- Corner wheel of a six-wheeled rail cart, 17 t loaded; some are driven, some trail, all alike.
- Rail: straight, 24 kg/m, head 51 mm wide. From the wheel's middle plane, the head reaches 17.5 mm inboard and 33.5 mm outboard.
- Axle: seat 90.06 mm in diameter and 84 mm long, with a key 25 × 14 × 70 mm sunk 9 mm into it. The screw heads of the seal covers stand 45.7 mm each side of the middle plane.
- Load: 28 kN when all six share, 42 kN when the middle pair runs light. Torque up to 1,170 N m, at 25 rpm.
- The shop's lathe takes 275 mm in diameter; a larger tread rolls more easily.
- 48 a year.

The lathe decides the diameter. The flange takes 272 mm, and at 20 mm high it leaves a tread of 232 mm.

Across the wheel, the flange's face starts 22 mm inboard of the middle, 4.5 mm from the rail head. The flat tread reaches 39 mm outboard, so it still covers the head when the cart has moved over by that play. The rim is 84 mm wide, as long as the axle's seat, and clears the seal covers' screw heads by 3.7 mm.

The wheel is a solid disc of 42CrMo4: at this size a web would save little and need more turning. Tempering to 350 HB resists wear from the rail.

The 90 mm bore presses onto the seat with 0.06 mm of interference, and a broached keyway backs it up for the full torque. Bore and tread are ground in one holding, so the wheel runs true.

The model, in build123d:

```python
"""Wheel."""

from build123d import *

LEAD = 1  # lead-in chamfer
TREAD_D, WHEEL_D = 232, 272
RIM_W = 84
WHEEL_FLANGE = 20
SEAT_D = 90
WHEEL_KEY = (25, 14, 70, 9)
KEY_AIR = 0.3


def keyway_top(key, d):
    return d / 2 - key[3] + key[1] + KEY_AIR


def wheel_blank():
    """About z, the flange toward +z."""
    half, tread, flange = RIM_W / 2, TREAD_D / 2, WHEEL_D / 2
    with BuildPart() as part:
        with BuildSketch(Plane.XZ):
            Polygon((0, -half), (tread - 3, -half), (tread, 3 - half), (tread, half - WHEEL_FLANGE - 2), (tread + 2, half - WHEEL_FLANGE),
                    (flange - 2, half - WHEEL_FLANGE + 2), (flange, half - WHEEL_FLANGE + 4), (flange, half - 2), (flange - 2, half), (0, half), align=None)
        revolve(axis=Axis.Z)
    return part.part


with BuildPart() as part:
    add(wheel_blank())
    Hole(SEAT_D / 2)
    chamfer(part.edges(Select.LAST).filter_by(GeomType.CIRCLE), LEAD)
    Box(keyway_top(WHEEL_KEY, SEAT_D), WHEEL_KEY[0], RIM_W, align=(Align.MIN, Align.CENTER, Align.CENTER), mode=Mode.SUBTRACT)

result = part.part
```
